The user turns this piece by hand to lock or free one tube of a telescopic pole. Positions are for the tight state, from the outer tube's mouth, forward positive.

- It runs on a sleeve with an M30 x 1.5 male thread from −6 mm to its front end at +14 mm. Behind is a 32 mm rim with its front face at −16.5 mm. Allow 2 mm of further tightening for wear.
- It drives a slit plastic collet: flange 28.6 mm across from +18.7 to +21 mm, body 27 mm behind it, front face 22.8 to 27 mm across at +21 mm. It pushes this back with 450 N and must pull it forward on loosening. The collet stays free to turn and can be pinched 1.5 mm smaller.
- A 22 mm tube slides through the front.
- On closing, a cap's rim, 22.8 to 26.5 mm across, lands on the front.
- Hand torque 2 N m, wet or gloved; 45 mm across at most.
- Yearly need: 30,000.

Turning 2 N m on a 34.5 mm collar takes 116 N at the rim, too much for a smooth wet surface. So the outside has ten flutes 0.5 mm deep, with four fine grooves between each pair. They run the full length, because the collar is sawn from a ribbed 6061-T6 extrusion. It is then turned inside and at the ends, and anodised.

Inside the front is a 2 mm thick shoulder with a 22.8 mm mouth. It pushes the collet's face and clears the sliding tube. Behind it, a 29 mm channel holds the flange with 0.2 mm to spare, so the collet can turn. A bead of 27.4 mm bore closes the channel. The collet is pinched to snap past it, and the bead then catches the flange by 0.6 mm to pull it out.

The rear end is at −14.5 mm, 2 mm short of the rim, and the bead is 2.5 mm ahead of the sleeve. The front edge's 2.5 mm rounding leaves a flat 29.5 mm across for the cap.

The part in CadQuery (millimetres):

```python
"""Small collar."""

import cadquery as cq

BASE_D = 30
STEP = 4
MIDDLE_D = BASE_D - STEP
COLLAR_REAR, COLLAR_FRONT, COLLAR_R, COLLAR_ROUND, COLLAR_CHAMFER = -14.5, 23, 4.25, 2.5, 0.8
FLUTES, FLUTE_R, FLUTE_DEPTH = 10, 1.2, 0.5
GROOVES, GROOVE_R, GROOVE_DEPTH = 50, 0.6, 0.3  # between the fine ribs
THREAD_R = 2
THREAD_FROM = -6
THREAD_TO = 12
RELIEF_R = 2.2
BEAD_FROM, BEAD_TO, BEAD_R = 16.5, 18.5, 0.7  # pulls the collet forward on loosening
SHOULDER, CHANNEL_R, MOUTH_R = 21, 1.5, -1.6


def half_section(points, outside=0):
    """A section for revolving about z, through (radius, z) points; radii count from outside."""
    return cq.Workplane("XZ").polyline([(outside + r, z) for r, z in points]).close()


d = MIDDLE_D

part = (
    cq.Workplane("XY", origin=(0, 0, COLLAR_REAR))
    .circle(d / 2 + COLLAR_R)
    .extrude(COLLAR_FRONT - COLLAR_REAR)
    .faces(">Z").edges().fillet(COLLAR_ROUND)
    .faces("<Z").edges().chamfer(COLLAR_CHAMFER)
)

# Flutes and fine grooves
for count, size, depth in (FLUTES, FLUTE_R, FLUTE_DEPTH), (GROOVES, GROOVE_R, GROOVE_DEPTH):
    part = part.cut(
        cq.Workplane("XY")
        .polarArray(d / 2 + COLLAR_R + size - depth, 180 / FLUTES, 360, count)
        .circle(size)
        .extrude(COLLAR_FRONT, both=True)
    )

bore = half_section([
    (-d / 2, COLLAR_REAR), (RELIEF_R, COLLAR_REAR), (RELIEF_R, THREAD_FROM), (THREAD_R, THREAD_FROM),
    (THREAD_R, THREAD_TO), (RELIEF_R, THREAD_TO), (RELIEF_R, BEAD_FROM), (BEAD_R + 0.5, BEAD_FROM),
    (BEAD_R, BEAD_FROM + 1), (BEAD_R, BEAD_TO), (CHANNEL_R, BEAD_TO), (CHANNEL_R, SHOULDER),
    (MOUTH_R, SHOULDER), (MOUTH_R, COLLAR_FRONT), (-d / 2, COLLAR_FRONT)], d / 2
).revolve(360, (0, 0, 0), (0, 1, 0))

result = part.cut(bore)
```
